A rotating foam brush, 400 mm in diameter, throws water. A hood covers it on the side away from the glass. Design the length that covers one end of the brush.

Depths (outward from the glass) and heights are from the brush axis, lengths from the machine's middle.
- It runs from 639 to 1,020 mm. The next length of hood, 1,272 mm long and centred on the machine's middle, ends at 636 mm.
- Flat steel faces hold it above and below, 220 mm from the axis. M6 screws pass through these at depth -85 mm, lengths 699.5 and 959.5 mm, and at depth +36 mm, length 885 mm.
- Posts begin at depth +240 mm.
- A fan motor's back end, 96 mm across, stands at depth +225 mm, with its middle at length 660 mm and height +25 mm.
- The wall side stays open from depth -100 mm.
- A flat end wall fits inside it and ends flush at 1,020 mm.
- Sun warms it by 25 K over the frame. Detergent splashes it.
- 40 a year, without a mould.

No mould and 40 pieces a year mean a shape that can be bent from sheet. I choose 4 mm ASA, which stands sun and water. It is cut flat and bent four times over a heated form, with an inside radius of 6 mm.

The section is half an octagon with straight legs. Its top and bottom lie flat on the steel faces, and its outer face is 220 mm from the axis, 20 mm short of the posts and 5 mm short of the fan motor. Inside, the foam clears the sheet by at least 16 mm.

The piece is 381 mm long. Warmed by 25 K it grows about 381 × 0.00009 × 25 = 0.9 mm. The six holes are therefore 9 mm for M6 screws, with wide washers over them, and the 3 mm gap to the next length stays open. Half of that length, equally warm, grows 636 × 0.00009 × 25 = 1.4 mm toward this piece, so at most 0.9 + 1.4 = 2.3 mm of the gap closes.

The part in build123d (millimetres):

```python
"""Hood end.

x is the depth and z the height from the brush axis; y counts from the piece's own middle, 829.5 mm from the machine's middle.
"""

import math
from build123d import *

FAR = (0, 1, 0)
TUBE = 30
HALF_TUBE = TUBE / 2
END_Y = 1035
OUTER_POST_Y = 885
RAIL_END = END_Y - HALF_TUBE
BRUSH_X = 85
HOOD_T, HOOD_BEND, HOOD_APOTHEM, HOOD_FACET = 4, 6, 220, 100
HOOD_JOINT_Y, HOOD_GAP, HOOD_HOLE = 637.5, 3, 9  # gaps and holes let the plastic grow in the sun
HOOD_END_SCREWS = (-130, 130)
HOOD_END_LENGTH = RAIL_END - HOOD_JOINT_Y - HOOD_GAP / 2
HOOD_END_Y = RAIL_END - HOOD_END_LENGTH / 2
PIPE_D = 22
CLIPS = {22: (21, 9, 299), 20: (20, 8, 298), 12: (16, 6, 288), 10: (15, 5, 284)}  # P-clips: screw offset, straight rubber, wrap
SPRAY_X = 100
CLIP_SCREW_X = SPRAY_X + CLIPS[PIPE_D][0]


def folded_band(points, thickness, radius, width):
    """Sheet that follows a mid-line in the xz plane, centred on y."""
    with BuildPart() as band:
        with BuildLine(Plane.XZ) as path:
            FilletPolyline(*points, radius=radius + thickness / 2)
        wire = path.wire()
        with BuildSketch(Plane(origin=wire @ 0, x_dir=FAR, z_dir=wire % 0)):
            Rectangle(width, thickness)
        sweep(path=wire)
    return band.part


def hood_profile(inset):
    """Corners of the hood's section, so far inside its outer face."""
    reach, facet = HOOD_APOTHEM - inset, HOOD_FACET - inset * math.tan(math.radians(22.5))
    upper = [(-BRUSH_X - HALF_TUBE, reach), (facet, reach), (reach, facet)]
    return upper + [(x, -z) for x, z in reversed(upper)]


def hood_length(length, screws, cross_tubes):
    with BuildPart() as hood:
        add(folded_band(hood_profile(HOOD_T / 2), HOOD_T, HOOD_BEND, length))
        with Locations(*[(-BRUSH_X, y, 0) for y in screws], *[(CLIP_SCREW_X - BRUSH_X, y, 0) for y in cross_tubes]):
            Hole(HOOD_HOLE / 2)
    return hood.part


with BuildPart() as hood:
    add(hood_length(HOOD_END_LENGTH, HOOD_END_SCREWS, [OUTER_POST_Y - HOOD_END_Y]))

result = hood.part
```
